- Moving table of a ball screw slide. Datum: x across, y along travel from the guide blocks' centre, z up from the slide's underside.
- Two guide blocks: tops z 40, centres x ±29.5, steel 27 × 21.7, M3 on 20 × 15. The left block's inner side, x −16, is the reference.
- Ball nut: axis z 24; body 22, reaching 27 behind its flange; flange 28 wide, M4 on 20 × 22. At y −35 of travel its rear must stay on thread that ends at frame y −53.5.
- Load: four M6 on 95 × 35 at z 55. Pins under it, 85.34 over their outsides in x, 3.5 long, must locate it.
- A lid, 76 wide, may lie at z 50 through the carriage.
- Frame: floor z 7; screw heads 10 wide at x ±17.5 reach z 10.1; switch screws from x 15.6; walls to z 37; stops at y ±65, travel ±35.
- 250 N thrust, 25 N m pitch; 400 a year.

Table and nut boss are one piece of 6061, so thrust crosses no joint between them. Block seats, reference ledge and boss are milled from one datum, which keeps the nut's bore in line with the rails.

The deck is 9 mm thick. Its M3 heads sink 4 mm, below any lid. Two lands, 6 high and 9.8 wide, raise the load to z 55 and leave 85.4 between them for the pins, 0.06 of play. The outer counterbores end 0.1 mm from the lands.

The boss is 28 wide, clearing the switch screws by 1.6 mm, and starts at z 9. Its lower corners are cut 3 mm to pass the mounting heads. It reaches to y 11, so at the end of travel the nut's rear is at −51, with 2.5 mm of full thread beyond.

A ledge 4 mm high steps out to x −16 and lies along the left block, squaring the nut to the rails. At 60 mm long the table just reaches both stops.

The part in CadQuery (millimetres):

```python
"""Carriage. Deck with two lands that stand clear of a dust lid, and the nut boss below it. A ledge on the boss lies against the left block."""

import cadquery as cq

STAGE_H = 55  # underside to tool face
AXIS_Z = 24  # axis of the screw and its nut
TOOL_HOLES = (95, 35)  # M6 in the lands
SEAT_Z = 27
GAUGE = 59
BLOCK_W = 27
BLOCK_STEEL_L = 21.7
BLOCK_H = 13
BLOCK_HOLES = (20, 15)
CARRIAGE_W, CARRIAGE_L, DECK_Z, LAND_W = 105, 60, 49, 9.8
BLOCK_BORE, BLOCK_BORE_DEPTH = 6.2, 4  # for ISO 4762 M3 heads, plain or knurled; the outer four just clear the lands
BOSS_W, BOSS_Z, BOSS_CORNER = 28, 9, 3
BOSS_L = 41  # with the carriage on the stop at y -65, 2.5 of full thread still stand out of the nut
LEDGE_H, LEDGE_RUN, LEDGE_R = 4, 7, 9  # the datum shoulder for the left block, and its run-out
NUT_D = 22
NUT_HOLES, NUT_THREAD = (20, 22), 9.2  # M4
PITCH = {2.3: 0.4, 2.5: 0.45, 3: 0.5, 4: 0.7, 5: 0.8, 6: 1}
CORE = {2.5: 2.05, 3: 2.5, 4: 3.3, 5: 4.2, 6: 5}
CLEAR = {2.3: 2.4, 2.5: 2.9, 3: 3.4, 4: 4.5, 5: 5.5, 6: 6.6}
RUN_OUT = 3
POINT = 0.3
EDGE = 0.3
LEAD_IN = 0.5
BLOCK_Z = SEAT_Z + BLOCK_H
BOSS_Y = BOSS_L - CARRIAGE_L / 2  # the face that the nut's flange bears on
LEDGE_X = (BLOCK_W - GAUGE) / 2  # the left block's reference side

BLOCK_POINTS = [
    (side * GAUGE / 2 + i * BLOCK_HOLES[0] / 2, j * BLOCK_HOLES[1] / 2)
    for side in (-1, 1)
    for i, j in ((-1, -1), (1, -1), (1, 1), (-1, 1))
]


def tapped_hole(d, depth):
    """A metric tapped hole with a chamfered mouth; the core of a blind one is drilled deeper."""
    drilled = depth + RUN_OUT * PITCH[d]
    outline = [
        (0, 0),
        (d / 2 + EDGE, 0),
        (d / 2, -EDGE),
        (d / 2, -depth),
        (CORE[d] / 2, -depth),
        (CORE[d] / 2, -drilled),
        (0, -drilled - POINT * CORE[d]),
    ]
    return cq.Workplane("XZ").polyline(outline).close().revolve(360, (0, 0, 0), (0, 1, 0)).val()


ROOT_OUTLINE = [(-BOSS_W / 2, -BLOCK_STEEL_L / 2 - LEDGE_RUN), (-BOSS_W / 2, -CARRIAGE_L / 2), (BOSS_W / 2, -CARRIAGE_L / 2),
                (BOSS_W / 2, BOSS_Y), (LEDGE_X, BOSS_Y), (LEDGE_X, -BLOCK_STEEL_L / 2)]

land = CARRIAGE_W / 2 - LAND_W
half = [(CARRIAGE_W / 2, BLOCK_Z), (CARRIAGE_W / 2, STAGE_H), (land, STAGE_H), (land, DECK_Z)]
deck = (
    cq.Workplane("XZ")
    .polyline(half + [(-x, z) for x, z in half[::-1]])
    .close()
    .extrude(CARRIAGE_L / 2, both=True)
)
boss = (
    cq.Workplane("XY", origin=(0, -CARRIAGE_L / 2, BOSS_Z))
    .box(BOSS_W, BOSS_L, BLOCK_Z - BOSS_Z, centered=(True, False, False))
    .edges("|Y and <Z")
    .chamfer(BOSS_CORNER)
)
root = (
    cq.Workplane("XY", origin=(0, 0, BLOCK_Z))
    .polyline(ROOT_OUTLINE)
    .close()
    .extrude(-LEDGE_H)
    .edges(cq.selectors.NearestToPointSelector((*ROOT_OUTLINE[0], BLOCK_Z - LEDGE_H / 2)))
    .fillet(LEDGE_R)
    .edges(cq.selectors.NearestToPointSelector((LEDGE_X, 0, BLOCK_Z - LEDGE_H)))
    .chamfer(LEAD_IN)
)

nut_face = cq.Workplane(cq.Plane(origin=(0, BOSS_Y, AXIS_Z), xDir=(1, 0, 0), normal=(0, 1, 0)))
nut_hole = tapped_hole(4, NUT_THREAD)

result = (
    deck.union(boss)
    .union(root)
    .copyWorkplane(nut_face)
    .pushPoints([(0, 0)])
    .cskHole(NUT_D, NUT_D + 2 * EDGE, 90)
    .copyWorkplane(nut_face)
    .rarray(*NUT_HOLES, 2, 2)
    .cutEach(lambda loc: nut_hole.moved(loc), True)
    .copyWorkplane(cq.Workplane("XY", origin=(0, 0, DECK_Z)))
    .pushPoints(BLOCK_POINTS)
    .cboreHole(CLEAR[3], BLOCK_BORE, BLOCK_BORE_DEPTH)
    .copyWorkplane(cq.Workplane("XY", origin=(0, 0, STAGE_H)))
    .rarray(*TOOL_HOLES, 2, 2)
    .cskHole(6, 6 + 2 * EDGE, 90)
)
```
